- A fixed pin in a walking robot's shoulder; a slotted leg slides 12 mm across it and swings 10.5° each way, about 1.3 times a second.
- Datum: the arm's inner face; distances inward, in mm.
- Arm: wood, 2.5 thick, from 0 to −2.5, hole 1.95. The pin is pushed in from inside and must stop by itself.
- Retaining collar outside the arm: bore 1.95, length 2.5.
- Leg: wood, nominally from 2.0 to 4.5, slot 2.3 wide, sheet 2.3 to 2.7 thick. It must not rub on the arm.
- Loose spacer, bore 2.2: from 4.7 to 13.7.
- Inner support: wood, from 13.7 to 16.2, hole 2.1. The motor's strap lies at 16.35.
- The leg presses across the pin with 21 N.
- 40,000 a year, indoors.

One headed piece can be stop, guide and support. I make it from 2 mm C10C wire and upset a flange in a single blow.

The flange is 3.4 mm across and 1.5 mm thick. It stops on the arm's inner face. Being wider than the 2.3 mm slot, it also keeps the leg off the arm. Between flange and spacer the leg has 4.7 − 1.5 − 2.5 = 0.7 mm of side play, and still 0.5 mm if only the leg's sheet is 2.7 mm thick.

Inward of the flange the wire is plain, so leg and spacer run freely and the tip slides into its support. It ends at 16.2 mm, just short of the motor. Outward, a knurl with 2.05 mm crests grips arm and collar. The whole pin is 24.5 mm long.

With a support on both sides of the leg, bending is 21 × 11.7 × 4.5 / 16.2 = 68 N·mm, or 87 MPa in 2 mm wire.

The model, in CadQuery:

```python
"""Shoulder pin: z runs outward from its inner end, so the arm's inner face, the brief's datum, is at z = 16.2."""

import cadquery as cq

PLY = 2.5
WIRE = 2
KNURL_D = 2.05  # over the rolled crests
KNURL_DEPTH = 0.12  # what the grooves displace makes the crests
KNURL_TEETH = 12
WIRE_CHAMFER = 0.3
EDGE_BREAK = 0.1
COLLAR_L = 2.5
LEAD_IN = 0.3
GEARBOX_T = 18.8
MOTOR_PLAY = 0.3  # the plates shut the TT gearmotor in, and take its torque
MOTOR_ROOM = GEARBOX_T + MOTOR_PLAY  # between the motor plates
SHOULDER_W = 51.5
SHOULDER_PIN_Y = MOTOR_ROOM / 2
SHOULDER_PIN_L = 24.5
FLANGE_D = 3.4  # it stops on the arm's inner face, and the collar on the outer one
FLANGE_T = 1.5  # the leg runs free between flange and spacer on the thickest sheet
FLANGE_TO = SHOULDER_W / 2 - SHOULDER_PIN_Y
FLANGE_FROM = FLANGE_TO - FLANGE_T
SHOULDER_KNURLS = ((FLANGE_TO + 2 * LEAD_IN, FLANGE_TO + PLY + COLLAR_L),)


def blank(length, *middle):
    """Half the section (r, z) of a headed pin with chamfered ends and these corners between them."""
    radius, tip = WIRE / 2, WIRE / 2 - WIRE_CHAMFER
    return [(0, 0), (tip, 0), (radius, WIRE_CHAMFER), *middle, (radius, length - WIRE_CHAMFER), (tip, length), (0, length)]


def upset(diameter, start, end):
    """The corners of a thicker length, with broken edges."""
    corners = [(WIRE / 2, 0), (diameter / 2 - EDGE_BREAK, 0), (diameter / 2, EDGE_BREAK)]
    return [*[(r, start + z) for r, z in corners], *[(r, end - z) for r, z in reversed(corners)]]


SHOULDER_PIN_BLANK = blank(SHOULDER_PIN_L, *upset(FLANGE_D, FLANGE_FROM, FLANGE_TO))

wire = cq.Workplane("XZ").polyline(SHOULDER_PIN_BLANK).close().revolve(360, (0, 0, 0), (0, 1, 0))
for start, end in SHOULDER_KNURLS:
    crests = cq.Workplane("XY", origin=(0, 0, start)).circle(KNURL_D / 2).extrude(end - start)
    grooves = (
        cq.Workplane("XY", origin=(0, 0, start))
        .polarArray(KNURL_D / 2 + KNURL_DEPTH, 0, 360, KNURL_TEETH)
        .polygon(4, 4 * KNURL_DEPTH)
        .extrude(end - start)
    )
    wire = wire.union(crests).cut(grooves)

result = wire
```
